Two wheels of a paddock stand run on this part, one on each side of a fixed carrier 36 mm long with a 10.2 mm bore. From the carrier outward, each side has a hub 27 mm long, also bored 10.2, with 0.3 mm of free play at both its ends, and then a washer 2 mm thick that must be kept from coming off. Nothing may stand out more than 60 mm from the middle. While the bike is levered up, one wheel may have to take the whole 2.05 kN of its side, centred 13.8 mm beyond the carrier's end. It works in rain and road dirt, and the wheels must be replaceable; 20,000 a year.

Bending decides the steel. 2.05 kN at 13.8 mm is 28 Nm, which puts about 290 MPa in a 10 mm rod. Mild steel of 235 MPa would yield, so I use cold-drawn C45 at the same diameter, turned from bright bar, zinc plated and passivated black.

Standard circlips hold the washers and come off with pliers. Adding up the stack, 18 + 0.3 + 27 + 0.3 + 2, puts each groove's inner edge 47.6 mm from the middle. The grooves are 9.6 mm across and 1.1 wide, to DIN 471 for a 10 mm shaft. They lie outside the hubs, away from the highest bending.

The rod is 103 mm long, which leaves 2.8 mm of solid end beyond each groove. Chamfers of 0.5 mm help the circlips and hubs on. Both ends are the same, so it can be fitted either way.

CAD program (CadQuery, mm):

```python
"""Axle."""

import cadquery as cq

HUB_L = 27
AXLE_D = 10
AXLE_L = 103
AXLE_CHAMFER = 0.5
CARRIER_L = 36
FLOAT = 0.3  # at each end of a hub
WASHER_T = 2
GROOVE_D, GROOVE_W = 9.6, 1.1  # for a DIN 471 circlip 10 x 1
WHEEL_X = CARRIER_L / 2 + FLOAT + HUB_L / 2
WASHER_X = WHEEL_X + HUB_L / 2 + FLOAT
GROOVE_X = WASHER_X + WASHER_T

groove = (
    cq.Workplane("XY", origin=(0, 0, GROOVE_X))
    .circle(AXLE_D)
    .circle(GROOVE_D / 2)
    .extrude(GROOVE_W)
)

axle = (
    cq.Workplane("XY")
    .cylinder(AXLE_L, AXLE_D / 2)
    .edges("%CIRCLE")
    .chamfer(AXLE_CHAMFER)
    .cut(groove)
    .cut(groove.mirror("XY"))
)

result = axle
```
